One plate ties together a benchtop plate developer: spindle unit, cabinet over it and console beside it. Positions (x; y) in mm from the spindle axis, x right, y rearward.

Spindle pillars M6 (−38, 138; ±50), which must shift 1 mm any way to centre in the cabinet. Rubber feet M6 (−131, 405; ±120). M4 nuts in cabinet flanges (±90; ±153) and (±156; 0), in console flanges (250.5, 360.5; −153) and (181, 430; ±80).

M4: servo bracket (364, 403; 46, 100), vacuum bracket (−102.3; 100, 136), mains filter (253, 317; 132), terminal rail (250; −15.5, 34.5), 60 W braking resistor (−1, 101; −100), which the plate must cool. M3: board standoffs (210, 295, 380; −138, −58), power supply (323, 397; −41, 21). Four M4 earth studs.

An off-centre workpiece pulls 58 N sideways, 243 mm up. Cabinet and console cover x −168 to 442, y ±165. 150 a year.

Most of this plate's work is holding screws, so the thread sets the thickness. In 4.76 mm an M4 thread gets 4.76 / 0.7 = 6.8 turns, and the brackets, filter, rail and resistor screw straight into twelve tapped holes. Aluminium 5052 also spreads the resistor's heat.

The spindle's load is small: 58 N × 243 / 100 = 141 N on a pair of pillars, or about 70 N on each M6 screw. Their holes are 8 mm wide, which gives the 1 mm of shift before the screws are drawn tight.

The outline is 602 × 322 mm, 4 mm inside cabinet and console all round, so no edge sticks out. Twelve countersunk holes take the screws that come up into their flanges.

The plate is laser-cut, then drilled, tapped and countersunk in a jig. It is powder-coated, with the threads and the earth studs' seats masked, because powder would insulate the studs.

The model, in CadQuery:

```python
"""Base plate."""

import cadquery as cq

BRACKET_T = 2.28
CLEAR = {2.5: 2.9, 3: 3.4, 4: 4.5, 5: 5.5, 6: 6.6, 8: 8.4}
SUNK_HEAD = 2.24  # ISO 10642: head over thread
CLINCH_STANDOFF = (3, 4.2, 16)  # thread, shank, height
BASE_T, BASE_INSET = 4.76, 4
LENGTH, DEPTH = 610, 330
CABINET_W = 336
FLANGE_HOLE = 12
CONSOLE_W = 273
CONSOLE_X = LENGTH - CABINET_W / 2 - CONSOLE_W / 2
FEET = [(x, y) for x in (-131, 405) for y in (-120, 120)]
HALF_NUTS = [(-90, FLANGE_HOLE - DEPTH / 2), (90, FLANGE_HOLE - DEPTH / 2), (CABINET_W / 2 - FLANGE_HOLE, 0)]
CABINET_NUTS = HALF_NUTS + [(-x, -y) for x, y in HALF_NUTS]
SKIN_NUTS = [(x, FLANGE_HOLE - DEPTH / 2) for x in (-55, 55)]
SIDE_NUT_YS = (-80, 80)
CONSOLE_NUTS = SKIN_NUTS + [(side * (CONSOLE_W / 2 - FLANGE_HOLE), y) for side in (-1, 1) for y in SIDE_NUT_YS]
COVER_SCREWS = CABINET_NUTS + [(CONSOLE_X + x, y) for x, y in CONSOLE_NUTS]
CONTROL_AT = (295, -98)
CONTROL_HOLES = [(x, y) for x in (-85, 0, 85) for y in (-40, 40)]
SUPPLY_AT = (360, -10)
SUPPLY_HOLES = [(x, y) for x in (-37, 37) for y in (-31, 31)]
AMP_AT = (418, 73)
AMP_BRACKET_HOLES = [(x, y) for x in (15, 54) for y in (-27, 27)]  # from the wall, along it
RESISTOR_AT = (50, -100)
RESISTOR_HOLES = 102
BRACKET_HOLES = [(22, -18), (22, 18)]  # from the bend, along it
FILTER_AT = (285, 132)
FILTER_HOLES = 64
EARTH_AT = (203, 118)
BONDS_AT = [(203, 148), (55, 125), (224, 100)]
DIN_RAIL_AT = (250, 9.5)
DIN_RAIL_HOLES = 50
PILLAR_HOLE = 8
PILLARS = [(x, y) for x in (-38, 138) for y in (-50, 50)]
VACUUM_AT, VACUUM_BODY = (-110, 127, 70), (24, 30, 24)  # the valve's middle over the base
VACUUM_BRACKET_AT = (VACUUM_AT[0] - VACUUM_BODY[0] / 2 - BRACKET_T, VACUUM_AT[1] - 9)


def shifted(at, points):
    return [(at[0] + x, at[1] + y) for x, y in points]


AMP_FOOT_HOLES = shifted(AMP_AT, [(-x, y) for x, y in AMP_BRACKET_HOLES])
VACUUM_FOOT_HOLES = shifted(VACUUM_BRACKET_AT, BRACKET_HOLES)
FILTER_FOOT_HOLES = shifted(FILTER_AT, [(-FILTER_HOLES / 2, 0), (FILTER_HOLES / 2, 0)])
RAIL_FOOT_HOLES = shifted(DIN_RAIL_AT, [(0, -DIN_RAIL_HOLES / 2), (0, DIN_RAIL_HOLES / 2)])
RESISTOR_FOOT_HOLES = shifted(RESISTOR_AT, [(-RESISTOR_HOLES / 2, 0), (RESISTOR_HOLES / 2, 0)])
BOARD_FOOT_HOLES = shifted(CONTROL_AT, CONTROL_HOLES)
BASE_THREADS = AMP_FOOT_HOLES + VACUUM_FOOT_HOLES + FILTER_FOOT_HOLES + RAIL_FOOT_HOLES + RESISTOR_FOOT_HOLES  # M4

holes = ((FEET, CLEAR[6]), (PILLARS, PILLAR_HOLE), ([EARTH_AT] + BONDS_AT, CLEAR[4]), (shifted(SUPPLY_AT, SUPPLY_HOLES), CLEAR[3]), (BASE_THREADS, 4),
         (BOARD_FOOT_HOLES, CLINCH_STANDOFF[1]))
plate = (
    cq.Workplane("XY")
    .moveTo((LENGTH - CABINET_W) / 2, 0)
    .rect(LENGTH - 2 * BASE_INSET, DEPTH - 2 * BASE_INSET)
    .extrude(BASE_T)
    .edges("|Z")
    .fillet(4)
)
for places, d in holes:
    plate = plate.pushPoints(places).circle(d / 2).cutBlind(BASE_T)

# sunk from below, where the plane's y runs backwards
underside = cq.Workplane(cq.Plane(origin=(0, 0, 0), xDir=(1, 0, 0), normal=(0, 0, -1)))
plate = (
    plate.copyWorkplane(underside)
    .pushPoints([(x, -y) for x, y in COVER_SCREWS])
    .cskHole(CLEAR[4], 4 * SUNK_HEAD, 90)
)

result = plate
```
